- Houses the circuit board that reads a robot's six motor position sensors. It rides on the turning column.
- Board: 104 × 80 × 1.6 mm, four 3.2 mm holes at 94 × 70 mm. Plugs and cable bends need 45 mm above it.
- Eleven cables enter together through a round sealing insert made for a 30 mm hole in a wall of about 4 mm. They come from above.
- The back sits on an upright steel plate, 7.94 mm thick, and is held from behind it.
- The front needs a flat lid that service can remove.
- Room between motor and casting: 125 mm wide, 140 mm high.
- IP65, with weld fume and spatter outside; constant starts and stops.
- 1,000 a year.

To keep IP65 on a shaking column I want a rigid rim and no seams, so the box is one A356 sand casting, 124 × 118 × 68 mm, with 6 mm walls. That wall carries a seal groove 2.4 mm wide and 1.6 mm deep down its middle, with 1.8 mm of land on each side. A 2 mm cord in it is squeezed by a fifth.

The corners are left solid as posts. Each takes an M4 lid thread from the front and an M5 mounting thread from the back. Both are blind and lie outside the groove, so no screw opens the chamber.

Four short posts lift the board to 13 mm and leave 53 mm above it for plugs and cables. Standing free, each would be only 1.8 mm from the corner post and 1.9 mm from the side wall at the floor, and sand that thin, 9 mm high, breaks off in the mould. So both gaps are solid to 12 mm above the back, 1 mm under the board. The sand left over them is at least 2.4 mm thick and only 3 mm high. At the cable entry a 40 mm spot face thins the wall to about 4 mm for the insert. Back, rim and entry are milled, and the sides taper for the mould. Powder coat covers everything but groove, board seats and threads.

The model, in FreeCAD:

```python
"""Resolver box. Its back is z = 0 and its rim, under the lid, z = 68; on the robot, -x points up."""

import math
import FreeCAD as App
import Part
from FreeCAD import Vector

DRAFT = math.tan(math.radians(1.5))
DRILL_POINT = math.tan(math.radians(20))
COVER_CORD = 2
CORD_GROOVE = 2.4
PITCH = {3: 0.5, 4: 0.7, 5: 0.8, 6: 1, 8: 1.25, 10: 1.5, 12: 1.75, 16: 2, 20: 2.5}
X, Z = Vector(1, 0, 0), Vector(0, 0, 1)


def path(circles):
    """Arcs (start, middle, end) of an outline drawn anticlockwise round circles (x, y, r); a negative r curves inward."""
    normals = [math.atan2(b[1] - a[1], b[0] - a[0]) - math.acos((a[2] - b[2]) / math.dist(a[:2], b[:2]))
               for a, b in zip(circles, [*circles[1:], circles[0]])]
    arcs = []
    for (x, y, r), a, b in zip(circles, [normals[-1], *normals], normals):
        sweep = (b - a) % math.tau if r >= 0 else -((a - b) % math.tau)
        arcs.append([(x + r * math.cos(t), y + r * math.sin(t)) for t in (a, a + sweep / 2, b)])
    return arcs


def outline(circles, z):
    arcs = [[Vector(x, y, z) for x, y in arc] for arc in path(circles)]
    edges = []
    for (start, middle, end), following in zip(arcs, [*arcs[1:], arcs[0]]):
        edges += [Part.Arc(start, middle, end).toShape(), Part.LineSegment(end, following[0]).toShape()]
    return Part.Wire(edges)


def rounded(points, r=0):
    """The circles of an anticlockwise polygon whose corners (x, y) or (x, y, radius) are rounded."""
    circles = []
    for a, p, b in zip([points[-1], *points], points, [*points[1:], points[0]]):
        corner = Vector(p[0], p[1], 0)
        u = (corner - Vector(a[0], a[1], 0)).normalize()
        v = (Vector(b[0], b[1], 0) - corner).normalize()
        radius = math.copysign(p[2] if len(p) > 2 else r, u.cross(v).z)
        centre = corner + Z.cross(u + v) * (radius / (1 + u.dot(v)))
        circles.append((centre.x, centre.y, radius))
    return circles


def oblong(x0, x1, y0, y1, r):
    return rounded([(x0, y0), (x1, y0), (x1, y1), (x0, y1)], r)


def inset(circles, by):
    return [(x, y, r - by) for x, y, r in circles]


def prism(circles, z0, z1):
    return Part.Face(outline(circles, z0)).extrude(Z * (z1 - z0))


def lofted(sections):
    """A solid through sections (height, circles)."""
    return Part.makeLoft([outline(circles, h) for h, circles in sections], True, True)


def tapped(mouth, into, d, length, grip):
    """A blind thread for a screw that clamps `grip`, with the drilled hole under it."""
    pitch = PITCH[d]
    depth = math.ceil(length - grip + 1.5 * pitch)
    drill, drill_depth = round(d - pitch + 0.01, 1), depth + 2 * pitch
    return Part.makeCylinder(d / 2, depth, mouth, into).multiFuse([
        Part.makeCylinder(drill / 2, drill_depth, mouth, into),
        Part.makeCone(drill / 2, 0, drill / 2 * DRILL_POINT, mouth + into * drill_depth, into)])


def seal_depth(cord):
    return 0.8 * cord


SIDES = (-1, 1)
BRACKET_T = 7.94
RDC_W, RDC_H, RDC_D, RDC_WALL = 124, 118, 68, 6
RDC = oblong(-RDC_W / 2, RDC_W / 2, -RDC_H / 2, RDC_H / 2, 9)
LID_T, BOARD_Z, BOARD_T, BOARD_W, BOARD_H = 3.04, 13, 1.6, 104, 80
LID_BOLTS = [(x * (RDC_W / 2 - 8), y * (RDC_H / 2 - 8)) for x in SIDES for y in SIDES]
BOARD_BOLTS = [(x * (BOARD_W / 2 - 5), y * (BOARD_H / 2 - 5)) for x in SIDES for y in SIDES]
RDC_ENTRY, RDC_ENTRY_D = Vector(-RDC_W / 2 + 3, 15, 42), 30
RDC_NOTCH, (RDC_X, RDC_Y) = 10, (RDC_W / 2 - RDC_WALL, RDC_H / 2 - RDC_WALL)
RDC_ROOM = rounded([p for x, y, order in ((-1, -1, 1), (1, -1, -1), (1, 1, 1), (-1, 1, -1))
                    for p in [(x * RDC_X, y * (RDC_Y - RDC_NOTCH), 3), (x * (RDC_X - RDC_NOTCH), y * (RDC_Y - RDC_NOTCH), 6),
                              (x * (RDC_X - RDC_NOTCH), y * RDC_Y, 3)][::order]])
RDC_CORD = inset(RDC_ROOM, -RDC_WALL / 2)
# Up to this height each board post is one with its corner post and the side wall: sand between them would be under 2 mm thick
FILL_Z, FILLS = 12, [oblong(*sorted((x * 45, x * 58)), *sorted((y * 31, y * 49)), 1) for x in SIDES for y in SIDES]


def resolver_box_skin():
    top, lean = RDC_D + 2, (RDC_D + 4) * DRAFT
    skin = lofted([(-2, inset(RDC, -lean)), (top, RDC)])
    skin = skin.cut(lofted([(RDC_WALL, inset(RDC_ROOM, lean)), (top, RDC_ROOM)]))
    skin = skin.multiFuse([Part.makeCone(5.5, 4.5, BOARD_Z, Vector(x, y, 2)) for x, y in BOARD_BOLTS]).removeSplitter()
    fills = [lofted([(2, inset(fill, (2 - FILL_Z) * DRAFT)), (FILL_Z, fill)]) for fill in FILLS]
    return skin.multiFuse(fills).removeSplitter()


# back and rim
part = resolver_box_skin().common(Part.makeBox(2 * RDC_W, 2 * RDC_H, RDC_D, Vector(-RDC_W, -RDC_H, 0)))

# seal groove
groove_z = RDC_D - seal_depth(COVER_CORD)
groove = prism(inset(RDC_CORD, -CORD_GROOVE / 2), groove_z, RDC_D + 1)
groove = groove.cut(prism(inset(RDC_CORD, CORD_GROOVE / 2), groove_z, RDC_D + 1))
part = part.cut(groove)

# board seats, grommet seat and cable entry
bores = [Part.makeCylinder(11 / 2, 2.5, Vector(x, y, BOARD_Z)) for x, y in BOARD_BOLTS]
bores.append(Part.makeCylinder(40 / 2, 5.5, RDC_ENTRY, -X))
bores.append(Part.makeCylinder(RDC_ENTRY_D / 2, 6.5, RDC_ENTRY + X * 6, -X))
for bore in bores:
    part = part.cut(bore)

# threads for the resolver box, lid and board screws
threads = [tapped(Vector(x, y, 0), Z, 5, 16, BRACKET_T) for x, y in LID_BOLTS]
threads += [tapped(Vector(x, y, RDC_D), -Z, 4, 12, LID_T) for x, y in LID_BOLTS]
threads += [tapped(Vector(x, y, BOARD_Z), -Z, 3, 8, BOARD_T) for x, y in BOARD_BOLTS]
for thread in threads:
    part = part.cut(thread)

result = part.removeSplitter()
Part.show(result)
```
